Lower half and landing foot of a quadcopter's folding rear arm, left and right alike. Datum: pivot axis, x towards the rotor, heights from the floor; mm.

- Body: pivot boss 6.0 across at height 22.7, 5.8 at 30.9. Stop 18° wide, from radius 9.1 outwards, centred 118° from the open arm; travel 124°.
- Sprung nib from below, radius 6.6, at 181.5° from the open arm (178.5° on the other hand). It holds the arm open against the stop, and at 114° folded.
- Upper half: joint at 26.5, pilot at (27, 0), keys at x 25 to 29, y ±4.8 to ±5.8, down to 24.1.
- Motor frame: underside 25.5, pilots (50.5, ±10.2), 1 thick tail at (27, 0). Motor 8 across at x 37, down to 14.9; rotor bearing 6 across at x 49, down to 21.6. Its two 0.8 leads, with a Molex Pico-EZmate plug, enter the body near the pivot.
- Guard tongue 16.8 wide, from height 24.9, beyond x 58.
- Landing: 0.18 J.
- 200,000 a year.

The motor reaches down to 14.9 mm, so I let the foot enclose it: a hollow wedge, 12 mm wide at half height, that runs on to the floor. A rib inside ends 0.2 mm below the motor and keeps a hard landing from driving it down. Bosses, seats and foot in one piece at this volume mean injection moulding, in ABS with 0.9 mm walls.

The nib's seats are three 2 mm holes at radius 6.6: one at 180°, and one 115.5° to each side of it, for a left or a right arm. Open, the nib stands 1.5° off its seat's middle and presses the arm on to the stop; at 114° it sits central.

Two lugs have their faces 109° from the rotor's direction, one a side. That leaves 142° between them, less the 18° stop: 124° of travel. The leads pass a curved slot 2.6 mm wide. The foot's flanks lean 3°, because the mould shuts on them in the vents.

The part in FreeCAD (millimetres):

```python
"""Rear arm bottom."""

import FreeCAD as App
import Part
from FreeCAD import Vector
from math import acos, atan2, cos, hypot, radians, sin, tan

WALL = 0.9
DRAFT, SHUT_OFF = 1, 3  # of faces along the pull, and of those where a mould's halves shut on each other
INSIDE_ROUND, ROOT_ROUND = WALL / 2, 0.25  # between two walls, and at the root of a rib or boss
PLAY = 0.15  # between mouldings that go together, a side
FAR = 130  # beyond every piece
SIDES = (1, -1)
SMALL_CLEAR = 1.6
SMALL_SINK = 3
ARM = 49
FOLD = 124
PACKED_FOLD = 114
PIVOT_D = 6
PIVOT_PLAY = 0.1
STOP_AT, STOP_HALF, LUG_R, LUG_WIDE = 180 + FOLD / 2, 9, 10.2, 11  # degrees about the pivot; the lugs' radius
NIB_R = 6.6
NIB_HOLE = 2
NIB_LEAD = 1.5  # degrees: at the open stop the nib stays on its seat's flank, and presses the arm home with about 12 N mm
SLIT = 1
LEAD_R = 6.3
LEAD_SLOT = 2.6
LEAD_ARC = 48
ARM_FORK_X = 13.5
FORK_GAP = 1.4
PRONG = (2, 1.2)
ARM_BOTTOM, ARM_SEAM, ARM_TOP, ARM_LEAN = 22.7, 26.5, 30.9, 2
ROOT_R, NECK_HALF, ARM_CHAMFER = 8.8, 7.4, 0.8
POD_R = 14
LOBE_R = 6.4
BOWL_LEAN = 8
BOWL_ROUND = 1
GUARD_HALF, GUARD_LOW, GUARD_HIGH = 8.7, 24.9, 29  # socket for a propeller guard
GUARD_KEY_HALF, GUARD_KEY_RISE = 3.5, 0.8
FOOT_TOE, FOOT_KNEE, FOOT_CHAMFER, SOLE_CHAMFER = 0.4, 11.3, 2, 1  # how far the foot reaches past the rotor, at the floor and under the pod
SHIN_ROUND, SOLE_ROUND = 2.7, 0.8  # inside, a wall behind those chamfers
FOOT_WIDE, FOOT_LEAN = 12, SHUT_OFF
VENT_FIRST, VENT_PITCH, VENT_WIDE, VENT_LOW = -7.4, 3, 1.1, 11.5
HEEL_BACK, HEEL_SLOT_AT, HEEL_SLOT_HIGH = 1.2, -2.6, 7.5  # from the motor's axis
ARM_SCREW, ARM_SCREW_Z, ARM_SPLIT = (27, 0), 24.5, 25.5  # it also clamps the motor frame's tail between the halves
ARM_KEY_X = (25, 29)
ARM_KEY_Y = 4.8
MODULE = 0.3
PINION_TEETH = 11
GEAR_TEETH = 69
CENTRES = MODULE * (PINION_TEETH + GEAR_TEETH) / 2
MOTOR_X = ARM - CENTRES
MOTOR_D = 8
MOTOR_LONG = 16
MOTOR_FACE = 30.9
FRAME_SCREWS = [(ARM + 1.5, side * 10.2) for side in SIDES]
LEAD_IN = 0.3


def both_sides(half):
    """A closed outline from its +X half, which starts and ends on the middle line."""
    return [*half, *[(-x, y) for x, y in reversed(half[1:-1])]]


def polar(r, angle, about=(0, 0)):
    return (about[0] + r * cos(radians(angle)), about[1] + r * sin(radians(angle)))


def slope(angle):
    return tan(radians(angle))


def outline(points):
    return Part.makePolygon([*points, points[0]])


def patch(x0, x1, y0, y1, z):
    return outline([Vector(x0, y0, z), Vector(x1, y0, z), Vector(x1, y1, z), Vector(x0, y1, z)])


def inset_corners(points, inset):
    """The corners of an anticlockwise outline, with its sides moved inward."""
    moved = []
    for before, at, after in zip([points[-1], *points[:-1]], points, [*points[1:], points[0]]):
        a, b = (at - before).normalize(), (after - at).normalize()
        moved.append(at + (b - a) * (inset / a.cross(b).z))
    return moved


def tongue(left, side, end, z):
    """An outline with a round end at the left, and the same on both sides of the X axis."""
    (x0, y0), (x1, y1) = side, end
    arc = Part.Arc(Vector(x0, y0, z), Vector(left, 0, z), Vector(x0, -y0, z)).toShape()
    lines = Part.makePolygon([Vector(x0, -y0, z), Vector(x1, -y1, z), Vector(x1, y1, z), Vector(x0, y0, z)])
    return Part.Wire([arc, *lines.Edges])


def arc_slot(r, middle, arc, wide, z):
    def point(radius, angle):
        return Vector(*polar(radius, angle), z)

    first, last = middle - arc / 2, middle + arc / 2
    inner, outer = r - wide / 2, r + wide / 2
    first_cap = Vector(*polar(wide / 2, first - 90, polar(r, first)), z)
    last_cap = Vector(*polar(wide / 2, last + 90, polar(r, last)), z)
    return Part.Wire([
        Part.Arc(point(outer, first), point(outer, middle), point(outer, last)).toShape(),
        Part.Arc(point(outer, last), last_cap, point(inner, last)).toShape(),
        Part.Arc(point(inner, last), point(inner, middle), point(inner, first)).toShape(),
        Part.Arc(point(inner, first), first_cap, point(outer, first)).toShape(),
    ])


def lowest_edges(shape):
    low = min(e.CenterOfMass.z for e in shape.Edges)
    return [e for e in shape.Edges if e.CenterOfMass.z < low + 1e-3]


def post(at, d, root, tip, angle=DRAFT):
    """A round boss that measures d at its tip."""
    return Part.makeCone(d / 2 + (tip - root) * slope(angle), d / 2, tip - root, Vector(*at, root))


def rib(x0, x1, y0, y1, root, tip):
    """A rib or block that has these sizes at its tip."""
    grow = (tip - root) * slope(DRAFT * 0.6)
    (x0, x1), (y0, y1) = sorted((x0, x1)), sorted((y0, y1))
    return Part.makeLoft([patch(x0 - grow, x1 + grow, y0 - grow, y1 + grow, root), patch(x0, x1, y0, y1, tip)], True, True)


def hole(at, d, start, end):
    return Part.makeCylinder(d / 2, end - start, Vector(*at, start))


def lead_in(at, d, z):
    """The chamfer at the mouth of a bore that runs from z upward."""
    r, deep = d / 2 + LEAD_IN, 1.5 * LEAD_IN
    return Part.makeCone(r, r - deep, deep, Vector(*at, z))


def lead_fork(x, y, root, tip):
    long, thick = PRONG
    return [rib(x - long / 2, x + long / 2, y + side * FORK_GAP / 2, y + side * (FORK_GAP / 2 + thick), root, tip) for side in SIDES]


def beam_body(inset):
    """The arm between root and pod, from the seam, or a little past it, down to its floor."""
    start, end = ARM_SEAM + (inset > 0), ARM_BOTTOM + inset
    r, half, far = ROOT_R - inset, NECK_HALF - inset, MOTOR_X + 4
    angle = atan2(half, far) + acos(r / hypot(half, far))  # where the sides touch the round root
    sections = []
    for z in (start, end):
        root = r - (start - z) * slope(ARM_LEAN)
        side = (root * cos(angle), root * sin(angle))
        sections.append(tongue(-root, side, (far, (root - far * cos(angle)) / sin(angle)), z))
    beam = Part.makeLoft(sections, True, True)
    corners = [e for e in lowest_edges(beam) if e.CenterOfMass.x < far - 1]
    if inset:
        return beam.makeFillet(INSIDE_ROUND, corners)
    return beam.makeChamfer(ARM_CHAMFER / 2, corners)


def lugs(end):
    """Two ribs on the root: one meets the body's stop when the arm is open, the other at the end of its travel, 10 degrees past the folded seat."""
    first = STOP_AT + STOP_HALF + 0.1
    corners = [polar(ROOT_R - 0.7, first), polar(LUG_R, first), polar(LUG_R, first + LUG_WIDE), polar(ROOT_R - 0.7, first + 1.4 * LUG_WIDE)]
    top = [Vector(x, y, ARM_SEAM) for x, y in corners]
    low = [Vector(p.x, p.y, end) for p in inset_corners(top, (ARM_SEAM - end) * slope(DRAFT * 0.6))]
    lug = Part.makeLoft([outline(low), outline(top)], True, True)
    return [lug, lug.mirror(Vector(0, 0, 0), Vector(0, 1, 0))]


def foot_half(z):
    return FOOT_WIDE / 2 + (z - ARM_BOTTOM / 2) * slope(FOOT_LEAN)


def foot_body(inset):
    high = ARM_BOTTOM + 2
    heel, rake = MOTOR_X - HEEL_BACK, (FOOT_KNEE - FOOT_TOE) / ARM_BOTTOM
    sections = []
    for z in (inset, high):
        r = foot_half(z) - 1.03 * inset
        toe = ARM + FOOT_TOE + rake * z - inset * hypot(1, rake)
        sections.append(tongue(heel - r, (heel, r), (toe, r), z))
    foot = Part.makeLoft(sections, True, True)
    shins = [e for e in foot.Edges if e.CenterOfMass.x > ARM and abs(e.CenterOfMass.z - (inset + high) / 2) < 1]
    if inset == WALL:
        foot = foot.makeFillet(SHIN_ROUND, shins)
        return foot.makeFillet(SOLE_ROUND, lowest_edges(foot))
    foot = foot.makeChamfer(FOOT_CHAMFER - 0.45 * inset, shins)
    return foot.makeChamfer(SOLE_CHAMFER - 0.65 * inset, lowest_edges(foot))


def arm_bottom_body(inset=0):
    start, end = ARM_SEAM + (inset > 0), ARM_BOTTOM + inset
    r = POD_R - 1.06 * inset + (inset > 0) * slope(BOWL_LEAN)
    bowl = Part.makeCone(r - (start - end) * slope(BOWL_LEAN), r, start - end, Vector(ARM, 0, end))
    bowl = bowl.makeFillet(INSIDE_ROUND if inset else BOWL_ROUND, lowest_edges(bowl))
    return beam_body(inset).fuse([bowl, foot_body(inset)]).removeSplitter()


def guard_socket():
    lean, key = 0.2, GUARD_HIGH + GUARD_KEY_RISE
    half = [(0, GUARD_LOW), (GUARD_HALF - lean, GUARD_LOW), (GUARD_HALF, ARM_SEAM), (GUARD_HALF - lean, GUARD_HIGH), (GUARD_KEY_HALF + 1.2, GUARD_HIGH), (GUARD_KEY_HALF, key), (0, key)]
    profile = outline([Vector(ARM + 9, y, z) for y, z in both_sides(half)])
    return Part.Face(profile).extrude(Vector(FAR - ARM - 9, 0, 0))


def vents():  # they run on up into the pod, so that the core forms them
    xs, grow = [ARM + VENT_FIRST + k * VENT_PITCH for k in range(3)], (ARM_SEAM - VENT_LOW) * slope(DRAFT * 0.6)
    low, high, half = foot_half(VENT_LOW), foot_half(ARM_SEAM), VENT_WIDE / 2
    return [Part.makeLoft([patch(x - half, x + half, -low, low, VENT_LOW), patch(x - half - grow, x + half + grow, -high, high, ARM_SEAM)], True, True) for x in xs]


def heel_slots():
    x, inner, heel = MOTOR_X + HEEL_SLOT_AT, foot_half(0) - WALL - 1.4, MOTOR_X - HEEL_BACK
    slots = [rib(x - SLIT / 2, x + SLIT / 2, side * inner, side * (LOBE_R + 1), -1, HEEL_SLOT_HIGH) for side in SIDES]
    return [*slots, rib(heel - LOBE_R - 1, heel - inner, -SLIT / 2, SLIT / 2, -1, HEEL_SLOT_HIGH)]


def pivot_sleeve(root):
    """The arm's bearing on the shell's boss."""
    return post((0, 0), PIVOT_D + 2 * WALL + 0.3, root, ARM_SEAM)


def pivot_bore(mouth):
    """It follows the boss's taper through both halves, and has a lead-in at that height."""
    d = PIVOT_D - 0.2 + PIVOT_PLAY
    return post((0, 0), d, ARM_BOTTOM, ARM_TOP, DRAFT * 0.6), lead_in((0, 0), d + 2 * (ARM_TOP - mouth) * slope(DRAFT * 0.6), mouth)


def arm_screw_wells():
    return [post(at, SMALL_SINK, ARM_BOTTOM - 0.5, ARM_SCREW_Z) for at in [ARM_SCREW, *FRAME_SCREWS]]


folded = PACKED_FOLD + NIB_LEAD

bottom = arm_bottom_body().fuse(lugs(ARM_BOTTOM + ARM_CHAMFER / 2)).removeSplitter()
bottom = bottom.cut([arm_bottom_body(WALL), guard_socket(), *vents(), *heel_slots()]).removeSplitter()

arm_boss, *frame_bosses = [post(at, SMALL_SINK + 2 * WALL, ARM_BOTTOM + WALL / 2, ARM_SPLIT) for at in [ARM_SCREW, *FRAME_SCREWS]]
bottom = bottom.fuse([pivot_sleeve(ARM_BOTTOM + WALL / 2), arm_boss, *lead_fork(ARM_FORK_X, 0, ARM_BOTTOM + WALL / 2, ARM_SEAM)]).removeSplitter()
roots = [
    e for e in bottom.Edges
    if abs(e.CenterOfMass.z - ARM_BOTTOM - WALL) < 1e-3
    and e.BoundBox.XMax < 30 and e.BoundBox.YMin > -5 and e.BoundBox.YMax < 5
]  # where the sleeve, the boss and the fork stand on the arm's floor
bottom = bottom.makeFillet(ROOT_ROUND, roots)

features = [*frame_bosses]  # they run into the bowl's wall
for x, way in zip(ARM_KEY_X, (-1, 1)):  # the keys' pockets
    features += [rib(x + way * PLAY, x + way * (PLAY + PRONG[1]), side * ARM_KEY_Y, side * (NECK_HALF - 0.2), ARM_BOTTOM + WALL / 2, ARM_SEAM) for side in SIDES]
motor_rib = rib(MOTOR_X - WALL / 2, MOTOR_X + WALL / 2, MOTOR_D / 2 - 0.7, LOBE_R, 0, MOTOR_FACE - MOTOR_LONG - 0.2)
features.append(motor_rib.common(foot_body(WALL / 2)))  # keeps the motor in mesh after a hard landing
bottom = bottom.fuse(features).removeSplitter()

bottom = bottom.cut([*pivot_bore(ARM_BOTTOM), *arm_screw_wells(), *[hole(at, SMALL_CLEAR, ARM_BOTTOM, ARM_SEAM) for at in [ARM_SCREW, *FRAME_SCREWS]]])
bottom = bottom.cut([hole(polar(NIB_R, 180 + angle), NIB_HOLE, ARM_BOTTOM, ARM_SEAM) for angle in (0, folded, -folded)])
bottom = bottom.cut(Part.Face(arc_slot(LEAD_R, 0, LEAD_ARC, LEAD_SLOT, ARM_BOTTOM)).extrude(Vector(0, 0, WALL)))  # the motor's plug and leads pass

result = bottom.removeSplitter()
Part.show(result)
```
